High behind the mast of a driverless truck sits the housing for its navigation computer. Indoor use, up to 35 °C.

- Datum: centre of the housing's front face, which rests on four M6 standoffs at y ±250, z ±120; x forward.
- Inside, on the front wall: a computer 60 mm deep and a network switch 40 mm deep, each 140 wide × 150 high, with M4 screws on a 120 × 136 pattern. Their plugs point down.
- A separate lid closes the back. It brings a display that reaches 30 mm inward, and is held by M4 screws from the sides.
- Heat: 41 W in all.
- Cables: a harness from below through a grommet for an 80 mm hole, 58 mm behind the front; one cable from the front at z -102, through a slot of up to 180 × 44; one lamp cable on each side, grommet hole 12 mm.
- Guard posts stand on both sides, their inner faces at y ±340.
- 200 a year.

Units on the front wall, display on the lid and cables between them set the depth: 60 + 30 mm of equipment in a box of 176 mm leaves over 80 mm for hands and plugs. At 556 mm wide the two units sit side by side, and 300 mm of height leaves room under them for their plugs.

The box is one blank of 2 mm DC01, laser-cut, with four walls bent back from the front. The corners are notched and not welded, so slits of 2 to 3 mm remain. They keep out hands, not fine dust.

About 0.64 m² of surface sheds 41 W with a rise near 13 K at 5 W/m²K, so I fit no fan; the heat inside is still to be tested.

Two-millimetre sheet is too thin to tap, so the units and the lid get clinched M4 nuts. The standoff screws pass through 6.6 mm holes from inside. The box is powder-coated.

The model, in build123d:

```python
"""Equipment box, in the truck's coordinates: the brief's datum lies at x -227, y 0, z 1572."""

from build123d import *

SIDES = (-1, 1)
X, Y, Z = Vector(1, 0, 0), Vector(0, 1, 0), Vector(0, 0, 1)
STANDING = (Align.CENTER, Align.CENTER, Align.MIN)
CLEAR = {3: 3.4, 4: 4.5, 5: 5.5, 6: 6.6, 8: 9, 10: 11, 12: 13.5, 16: 17.5, 20: 22}
SKIN = 2  # sheet thickness
BOX_X = (-403, -227)
BOX_HALF = 278
BOX_Z = (1422, 1722)
BOX_MID = sum(BOX_Z) / 2
BOX_MOUNTS = [(s * 250, BOX_MID + dz) for s in SIDES for dz in (-120, 120)]
LID_HOLES = [(BOX_X[0] + 13, BOX_MID + dz) for dz in (-100, 100)]
CORE_Y, SWITCH_Y, BOX_PORT_Z = -120, 140, 1470
BOX_INLET = -285  # the harness comes in from below
LAMP_PORT = (-360, 1595)
PANEL_PORT = 80


def facing(point, way, x_dir=None):
    """A place whose z axis points along way."""
    return Plane(origin=point, z_dir=way, x_dir=x_dir).location


def holes(d, starts, way, depth):
    with Locations(*[facing(p, way) for p in starts]):
        Cylinder(d / 2, depth, align=STANDING, mode=Mode.SUBTRACT)


def outline(plane, *corners):
    """A polygon; a third number at a corner is its radius."""
    with BuildSketch(plane) as sketch:
        Polygon(*[c[:2] for c in corners], align=None)
        for u, v, radius in (c for c in corners if len(c) == 3 and c[2]):
            fillet(sketch.vertices().sort_by_distance((u, v, 0))[0], radius)
    return sketch.sketch


def pane(plane, u, v, radius=0):
    """A rectangle between two pairs of limits."""
    return outline(plane, (u[0], v[0], radius), (u[1], v[0], radius), (u[1], v[1], radius), (u[0], v[1], radius))


def strip(plane, t, *path):
    """The section of bent stock, t thick to the left of the path; a corner's third number is its inner radius."""
    ways = [(Vector(b[:2]) - Vector(a[:2])).normalized() for a, b in zip(path, path[1:])]
    near, far = [], []
    for point, before, after in zip(path, ways[:1] + ways, ways + ways[-1:]):
        shifted = Vector(point[:2]) + Z.cross(before + after) * (t / (1 + before.dot(after)))
        inner = point[2] if len(point) == 3 else 0
        outer = inner and inner + t
        turns_left = before.cross(after).Z > 0
        near.append((*point[:2], outer if turns_left else inner))
        far.append((shifted.X, shifted.Y, inner if turns_left else outer))
    return outline(plane, *near, *far[::-1])


CLINCH = {4: (5.4, 7.9, 2), 6: (8.7, 11, 4)}  # self-clinching nuts: hole, body, height


def box_unit_holes(y):
    return [(y + dy, BOX_MID + 40 + dz) for dy in (-60, 60) for dz in (-68, 68)]


t, bend, half, (back, front), (foot, top) = SKIN, 2 * SKIN, BOX_HALF, BOX_X, BOX_Z
with BuildPart() as box:
    extrude(strip(Plane.XY.offset(foot + bend), t, (back, -half), (front, -half, t), (front, half, t), (back, half)), top - foot - 2 * bend, dir=Z)
    extrude(strip(Plane.XZ, t, (back, foot), (front, foot, t), (front, top, t), (back, top)), half - bend, both=True)
    holes(CLEAR[6], [(front, y, z) for y, z in BOX_MOUNTS], -X, t)
    holes(CLINCH[4][0], [(front, y, z) for at in (CORE_Y, SWITCH_Y) for y, z in box_unit_holes(at)], -X, t)
    holes(CLINCH[4][0], [(x, -half, z) for x, z in LID_HOLES], Y, 2 * half)
    holes(12, [(LAMP_PORT[0], -half, LAMP_PORT[1])], Y, 2 * half)
    extrude(pane(Plane.YZ.offset(front), (-90, 90), (BOX_PORT_Z - 22, BOX_PORT_Z + 22), 20), t, dir=-X, mode=Mode.SUBTRACT)
    holes(PANEL_PORT, [(BOX_INLET, 0, foot)], Z, t)

result = box.part
```
